Inside a jack's overload valve, a spring holds a 3 mm ball on a 1.6 mm port, and this part passes the spring's force to the ball. The valve's bore is 9 mm wide and 33.5 mm deep, counted from the flat floor where the port opens; the compressed spring takes 19.5 mm of that and its set screw 8 mm. The spring is 8.4 mm outside and 5.2 inside, and presses with 146 N, rising to about 173 when the ball lifts 1 mm. Oil must escape through 2.5 mm cross holes centred 2 mm above the floor. The ball has to return to the middle of its port each time. The part works in hydraulic oil, and 3,000 a year are needed.

Centring governs the shape. A disc of 8.7 mm runs in the 9 mm bore with 0.15 clearance all round, so it cannot tip far. A cone 1 mm deep in its face, with a drill's 118° point, holds the ball on the axis.

On the other side, a stem 4.8 mm thick and 6 long stands inside the spring with 0.2 mm to spare and keeps it central. The spring sits on the shoulder around the stem.

The disc is 3 mm thick. Its face rests about 2 mm above the bore's floor, so disc and ball use 5 of the 6 mm that spring and set screw leave. The lower half of each cross hole stays open with the valve shut, and more opens as the ball lifts.

C45 bar is turned and parted off, then the ball's side is faced and dimpled.

The part in CadQuery (millimetres):

```python
"""Follower. z = 0 is the disc's face on the ball's side, about 2 mm above the bore's floor with the valve shut; the stem points up, into the spring."""

from math import radians, tan
import cadquery as cq

POINT = 59  # half the angle of a drill's point
FOLLOWER_D, FOLLOWER_T, FOLLOWER_STEM, DIMPLE = 8.7, 3, (4.8, 6), 1

follower = (
    cq.Workplane("XY")
    .circle(FOLLOWER_D / 2)
    .extrude(FOLLOWER_T)
    .faces(">Z")
    .workplane()
    .circle(FOLLOWER_STEM[0] / 2)
    .extrude(FOLLOWER_STEM[1])
)
dimple = (
    cq.Workplane("XZ")
    .polyline([(0, 0), (DIMPLE * tan(radians(POINT)), 0), (0, DIMPLE)])
    .close()
    .revolve(360, (0, 0, 0), (0, 1, 0))
)
follower = follower.cut(dimple)  # centres the ball

result = follower
```
